Base for a small air-control unit on a laboratory bench. The unit is screwed together with taper pipe threads, so each block may end up to 4 mm off along its pipe.

- Datum: the middle of the unit's cross fitting, x and y level.
- Two valves, piped along y: M3 screws at (8.5, ±27) and (8.5, ±43).
- Regulator, piped along x: M3 screws at (-92.5, -13.5) and (-65.5, 13.5).
- The unit covers x from -115 to 92 and y from -72 to 72.
- Stop button box, 68 mm square, centred at (-70, -108): M4 screws at (-97, -128) and (-43, -88). The button is 40 mm across and gets slapped.
- Nuts go underneath; screws stand out up to 5.5 mm.
- Stick-on feet, 16 mm across and 8 high.
- Two a year.

Nothing here is heavy, but the button gets hit, so I want a stiff plate that does not tip. It is 8 mm acrylic sheet, laser-cut, with the holes and slots finished on the mill.

The outline runs from x = -125 to 100 and from y = -150 to 80, which takes in the whole unit and the button's box. The feet sit 10 mm in from the edges at the corners. The whole button lies inside their rectangle, so a slap presses the deck down and cannot tip it.

The pipe threads decide the fixings. Each M3 screw gets a slot 3.6 mm wide that lets it move 4 mm either way: along y for the valves, along x for the regulator. So the blocks are bolted down where their threads leave them, and no pipe is strained. The box has no pipe and gets plain 4.5 mm holes. The 8 mm feet clear the screw ends below.

The part in FreeCAD (millimetres):

```python
"""Valve deck. z = 0 is its top face, 11 mm below the middle of the cross."""

import FreeCAD as App
import Part
from FreeCAD import Vector

THICK_SHEET = 8
DECK_X, DECK_Y = (-125, 100), (-150, 80)
CROSS_ARM, NIPPLE_HEX, LONG_NIPPLE_HEX = 16, 5, 45
SOLENOID = (24, 28, 22)  # body of a 3V1-06
SOLENOID_Y = CROSS_ARM + NIPPLE_HEX + SOLENOID[1] / 2
SOLENOID_HOLES = [(8.5, -8), (8.5, 8)]
REGULATOR_W = 36
REGULATOR_X = -CROSS_ARM - LONG_NIPPLE_HEX - REGULATOR_W / 2
REGULATOR_HOLES = [(-13.5, -13.5), (13.5, 13.5)]
STOP_AT = (-70, -108)
STOP_FIX = (40, 54)
DECK_HOLE = 4.5  # for M4
DECK_SLOT_W, DECK_SHIFT = 3.6, 4  # for M3: taper threads draw up to no exact length, so each unit may stand this far either way along its pipe
DECK_SLOTS = [(x, side * (SOLENOID_Y + y), 90) for side in (1, -1) for x, y in SOLENOID_HOLES] + [(REGULATOR_X + x, y, 0) for x, y in REGULATOR_HOLES]
DECK_M4 = [(STOP_AT[0] + side * STOP_FIX[1] / 2, STOP_AT[1] + side * STOP_FIX[0] / 2) for side in (-1, 1)]


def make_slot(length, width):
    """Slot along x, length between the centres of its ends, as deep as the sheet."""
    a, r, z = length / 2, width / 2, -THICK_SHEET
    wire = Part.Wire([
        Part.LineSegment(Vector(-a, -r, z), Vector(a, -r, z)).toShape(),
        Part.Arc(Vector(a, -r, z), Vector(a + r, 0, z), Vector(a, r, z)).toShape(),
        Part.LineSegment(Vector(a, r, z), Vector(-a, r, z)).toShape(),
        Part.Arc(Vector(-a, r, z), Vector(-a - r, 0, z), Vector(-a, -r, z)).toShape(),
    ])
    return Part.Face(wire).extrude(Vector(0, 0, THICK_SHEET))


deck = Part.makeBox(DECK_X[1] - DECK_X[0], DECK_Y[1] - DECK_Y[0], THICK_SHEET, Vector(DECK_X[0], DECK_Y[0], -THICK_SHEET))
deck = deck.makeFillet(6, [e for e in deck.Edges if abs(e.BoundBox.ZLength - THICK_SHEET) < 0.01])

cuts = [Part.makeCylinder(DECK_HOLE / 2, THICK_SHEET, Vector(x, y, -THICK_SHEET)) for x, y in DECK_M4]
for x, y, turn in DECK_SLOTS:
    slot = make_slot(2 * DECK_SHIFT, DECK_SLOT_W)
    slot.Placement = App.Placement(Vector(x, y, 0), App.Rotation(Vector(0, 0, 1), turn))
    cuts.append(slot)

result = deck.cut(cuts)
Part.show(result)
```
